Between the carrier's cover and the load deck above it there is a gap that the laser scanners look through. Design the front half of the wall that closes off the electrics behind that gap. 200 a year.

Datum is the middle of the vehicle at the cover's top surface, forward is -x. The deck's underside is at z = 65 and rests on its own supports, which reach x = -455 and y = ±195. The cover has an opening of 1,000 x 430 mm, which your wall surrounds. At x = 0 you meet the rear half, 470 mm wide outside.

The scanner's axis is at x = -593, y = 0, and it must see at least 200 degrees. Three 5 mm cables cross your wall at y = 53 to 77, z = 54, and are laid in from above. A socket behind the wall has two M4 threads at y = -72, z = 17.5 and 45.5. No load from the deck may reach this part.

What the scanner sees is settled by the front corners. With the face at x = -520 and sides at ±235, square corners would allow about 215 degrees. Rounding them to 60 mm opens the view to about 223.

So it is a U of 1.5 mm DC01, laser-cut flat with its holes and rolled at the two corners, then welded to the cover and to the rear half at x = 0. It stands 20 mm outside the cover's opening, which gives the weld a ledge.

The wall is 63 mm high. The 2 mm left under the deck keeps the load on the deck's supports and lets the deck settle without touching paint.

The cables pass through a notch 48 mm wide and 20 mm deep, open at the top so that they can be laid in, with room for an edge trim. Two 4.5 mm holes, 28 mm apart, take the socket's screws.

The part in build123d (millimetres):

```python
"""Front neck."""

from build123d import *

SHEET = 1.5
CLEAR = {3: 3.4, 4: 4.5, 5: 5.5, 6: 6.6, 8: 9}  # clearance holes to ISO 273
COVER_TOP = 202
NECK_L = 1040
NECK_W = 470
NECK_R = 60
NECK_GAP = 2
DECK_TOP, DECK_T = 275, 8
DECK_SEAT = DECK_TOP - DECK_T
SOCKET_Y = 65
SOCKET_FOOT = 2
SOCKET_SCREWS = 28
SOCKET_SCREWS_Z = 50
NECK_NOTCH = (48, 20)
COVER_SOCKET_Y = -120  # the mouth of the socket behind the wall, where the cover's leads end
CUT = Mode.SUBTRACT


def folded(plane, points, thickness, radius=None):
    """The section of a folded sheet, from the corners of its middle line and the inner bend radius."""
    inner = radius or [thickness] * (len(points) - 2)
    with BuildLine() as line:
        FilletPolyline(*points, radius=[r + thickness / 2 for r in inner])
    middle = line.wire()
    skins = [middle.offset_2d(thickness / 2, side=side, closed=False) for side in (Side.LEFT, Side.RIGHT)]
    ends = [Edge.make_line(*(min(skin @ 0, skin @ 1, key=lambda p: (p - tip).length) for skin in skins)) for tip in (middle @ 0, middle @ 1)]
    return plane * Face(Wire([*skins[0].edges(), *skins[1].edges(), *ends]))


def upright(plane_x):
    """A plane across the robot at that x: its x is the robot's y, its y is up."""
    return Plane.YZ.offset(plane_x)


NECK_H = DECK_SEAT - NECK_GAP - COVER_TOP
notched = True

end, side = (SHEET - NECK_L) / 2, (NECK_W - SHEET) / 2
with BuildPart() as neck:
    extrude(folded(Plane.XY, [(0, -side), (end, -side), (end, side), (0, side)], SHEET, [NECK_R - SHEET] * 2), NECK_H, dir=(0, 0, 1))
    if notched:
        with BuildSketch(upright(0)):
            with Locations((SOCKET_Y, NECK_H)):
                RectangleRounded(NECK_NOTCH[0], 2 * NECK_NOTCH[1], 6)
            with Locations((COVER_SOCKET_Y + SOCKET_SCREWS_Z - SOCKET_FOOT, NECK_H / 2)), GridLocations(0, SOCKET_SCREWS, 1, 2):
                Circle(CLEAR[4] / 2)  # screws of the cover's socket
        extrude(amount=-NECK_L, mode=CUT)

result = neck.part
```
